- Job: joins a floor robot's brush roller to its drive, and lets the owner take the roller out by hand.
- Datum: roller axis at the end of the roller's tube; z points out of the tube (mm).
- Tube: 23 outside, bore 17.6 at its end, narrowing by 0.52 degrees a side inward. Blade and bristle strips lie in grooves of its surface and must not creep out endwise.
- Drive: a 4.3 mm square shaft, its corners rounded by 0.4 mm, that reaches in to z -6. Its bearing nose, 13 across, ends at z 0.6. The housing's wall is at z 3.3.
- Removal: the roller's far end swings down by 7.2 degrees while the square is still engaged; then the roller slides off.
- Torque 0.055 Nm, 0.12 at a jam, 1,200 rpm.
- Dust and hair.
- 100,000 a year.

A close socket drives well but would jam as the roller tilts. So the socket is close only at its bottom. It is 4.6 mm square up to z -3.8, and from there it flares by 9.2 degrees a side, 2 more than the tilt needs. The square reaches to z -6, so 2.2 mm of it is driven. With the play and the drafts the square turns about 8 degrees in the socket before it drives, and then bears on its four rounded corners, not on its faces. At a jam each corner presses with 120 Nmm / (4 × 1.5 mm) = 20 N. ABS yields at about 40 MPa, so the corner beds in until it bears on a strip 20 / (2.2 × 40) = 0.23 mm wide. That is a dent of about 0.02 mm, and the socket still holds.

The plug is injection moulded, 17.5 mm across and 8 mm long, tapered like the tube's bore, and bonded in. A flange of 25 mm stands 1 mm proud of the tube all round and traps the strips in their grooves. It is 1.5 mm thick, which leaves 1.8 mm to the housing's wall.

A conical recess in the outer face makes room for the bearing nose, also while the roller tilts. From the inside the plug is hollowed round a 10.4 mm boss that holds the socket, so no wall is thicker than about 3 mm. The mould parts at the flange.

The model, in CadQuery:

```python
"""Roller drive end."""

import math
import cadquery as cq

DRAFT = 0.6  # degrees, on hidden walls, ribs and bores
CORE_D = 23
CORE_BORE = 17.6
ROLLER_SQUARE, SOCKET_LAND, ROLLER_TILT = 4.3, (-6.5, -3.8), 7.2  # flats of its drive; the socket is close only at its floor, so that the roller swings out by this angle


def narrowed(d, length, draft=DRAFT):
    """The radius of a round boss or hole, d across at its start, after this length."""
    return d / 2 - length * math.tan(math.radians(draft))


# An end of the roller: z = 0 is the end of the core, and the plug enters toward -z.
plug = (
    cq.Workplane("XZ")
    .polyline(
        [
            (0, -0.6),
            (narrowed(CORE_BORE - 1.8, 2.1, 12), -0.6),
            ((CORE_BORE - 1.8) / 2, 1.5),
            ((CORE_D + 2) / 2, 1.5),
            ((CORE_D + 2) / 2, 0),
            ((CORE_BORE - 0.1) / 2, 0),
            (narrowed(CORE_BORE - 0.1, 8, 0.52), -8),
            ((CORE_BORE - 3.4) / 2, -8),
            (narrowed(CORE_BORE - 3.4, 5.8, 1), -2.2),
            (10.4 / 2, -2.2),
            (narrowed(10.4, 5.8), -8),
            (0, -8),
        ]
    )
    .close()
    .revolve(360, (0, 0), (0, 1))
)

floor, land = SOCKET_LAND
socket = cq.Sketch().rect(ROLLER_SQUARE + 0.3, ROLLER_SQUARE + 0.3).vertices().fillet(0.3)
socket_close = (
    cq.Workplane("XY", origin=(0, 0, floor - 0.3))
    .placeSketch(socket)
    .extrude(land - floor + 0.3, taper=-DRAFT)
)
socket_flare = (
    cq.Workplane("XY", origin=(0, 0, land))
    .placeSketch(socket)
    .extrude(-land, taper=-ROLLER_TILT - 2)
)

result = plug.cut(socket_close).cut(socket_flare)
```
